This gear takes a motor's torque into the hollow input of a robot's base reducer. Heights are from the input's top face, z = 0.

- Input: 150 mm across, pilot bore 104 mm and 6 mm deep, six M8 threads on a 128 mm circle.
- Pinion: module 2.5, 25 teeth, 150 mm off the axis, from z = 2 to 32.
- Ball bearing 100 × 125 × 13 mm, from z = 35 to 48, steadies the gear's upper end. Its outer ring sits in the housing above.
- A fixed cable tube, 80 mm outside, runs up the middle.
- The housing leaves a radius of 134 mm, with a ceiling at z = 34 around the bearing.
- The reducer's output surrounds the input and turns at another speed. Its top face, at z = 0, is the room's floor.

The motor peaks at 87 N m and turns at up to 3,000 rpm. The room is filled with grease. Make 300 a year.

A 150 mm centre distance at module 2.5 means 120 teeth in all, so this gear has 95. It turns at up to 790 rpm and carries 87 × 95/25 = 331 N m. I turn and hob it from 16MnCr5, then case-harden and grind it.

The teeth run from z = 4 to 30, so the pinion overlaps them by 2 mm at each side. The tooth force is 331 / 0.119 = 2.8 kN. On 26 mm of width that is roughly 95 MPa at the root.

A 5 mm spigot centres the gear in the input. The six M8 heads are sunk 9 mm, below the top of the teeth, and so clear the ceiling. Above, a 107 mm shoulder and a ground 100 mm seat carry the bearing's inner ring, which is pressed on. The 86 mm bore leaves 3 mm around the cable tube.

The model, in FreeCAD:

```python
"""Centre gear. z = 0 is the spigot's lower face, 5 mm below the input's top face."""

import math
import FreeCAD as App
import Part
from FreeCAD import Vector

LEAD = 0.5  # lead-in chamfers
SLIP = 0.04  # play of a pilot, taken off the shaft
K5 = 0.01  # by which a shaft is larger than the turning inner ring on it
CLEAR = {3: 3.4, 4: 4.5, 5: 5.5, 6: 6.6, 8: 9, 10: 11, 12: 13.5, 16: 17.5, 20: 22}
SINK = {4: 8, 5: 10, 6: 11, 8: 15, 10: 18, 12: 20, 16: 26, 20: 42}  # counterbores


def polar(r, degrees, z=0):
    return Vector(r * math.cos(math.radians(degrees)), r * math.sin(math.radians(degrees)), z)


def ring(d, count, z=0):
    return [polar(d / 2, 360 * k / count, z) for k in range(count)]


def revolved(points):
    """The profile (radius, height) turned about the z axis."""
    corners = [Vector(r, 0, z) for r, z in points]
    face = Part.Face(Part.makePolygon(corners + corners[:1]))
    return face.revolve(Vector(0, 0, 0), Vector(0, 0, 1), 360)


BACKLASH = 0.12  # of each gear's teeth


def tooth(module, teeth):
    """Radius and half angle of a 20 degree involute tooth, from its root to its tip."""
    r = module * teeth / 2
    base, root, tip = r * math.cos(math.radians(20)), r - 1.25 * module, r + module

    def involute(radius):
        a = math.acos(min(1, base / radius))
        return math.tan(a) - a

    start = max(base, root + 0.3 * module)
    return [(at, math.degrees((math.pi * module / 2 - BACKLASH) / (2 * r) + involute(r) - involute(at))) for at in (root, start, (start + tip) / 2, tip)]


def geared(module, teeth, z0, z1):
    """A toothed disc; one tooth stands on +x."""
    flank, pitch = tooth(module, teeth), 360 / teeth
    flanks = []
    for k in range(teeth):
        left, right = ([polar(r, k * pitch + way * a, z0) for r, a in flank] for way in (-1, 1))
        following = polar(flank[0][0], (k + 1) * pitch - flank[0][1], z0)
        flanks += [
            Part.LineSegment(left[0], left[1]).toShape(),
            Part.Arc(left[1], left[2], left[3]).toShape(),
            Part.LineSegment(left[3], right[3]).toShape(),
            Part.Arc(right[3], right[2], right[1]).toShape(),
            Part.LineSegment(right[1], right[0]).toShape(),
            Part.LineSegment(right[0], following).toShape(),
        ]
    return Part.Face(Part.Wire(flanks)).extrude(Vector(0, 0, z1 - z0))


J1_MODULE, J1_TEETH = 2.5, (95, 25)
CENTRE_GEAR_BORE, CENTRE_GEAR_PILOT, CENTRE_GEAR_SPIGOT = 86, 104, 5

pilot = (CENTRE_GEAR_PILOT - SLIP) / 2
flange = 146 / 2
shoulder = 107 / 2
seat = (100 + K5) / 2
bore = CENTRE_GEAR_BORE / 2

hub = revolved([
    (0, 0),
    (pilot - LEAD, 0),
    (pilot, LEAD),
    (pilot, CENTRE_GEAR_SPIGOT),
    (flange - LEAD, CENTRE_GEAR_SPIGOT),
    (flange, CENTRE_GEAR_SPIGOT + LEAD),
    (flange, 9),
    (shoulder, 9),
    (shoulder, 40 - LEAD),
    (shoulder - LEAD, 40),
    (seat, 40),
    (seat, 52.5 - LEAD),
    (seat - LEAD, 52.5),
    (0, 52.5),
])
gear = geared(J1_MODULE, J1_TEETH[0], 9, 35).fuse(hub).removeSplitter()

gear = gear.cut(revolved([
    (0, 0),
    (bore + LEAD, 0),
    (bore, LEAD),
    (bore, 52.5 - LEAD),
    (bore + LEAD, 52.5),
    (0, 52.5),
]))

# screws
for p in ring(128, 6, 26):
    gear = gear.cut(Part.makeCylinder(CLEAR[8] / 2, 21, p - Vector(0, 0, 21)))
    gear = gear.cut(Part.makeCylinder(SINK[8] / 2, 9, p))

result = gear
Part.show(result)
```
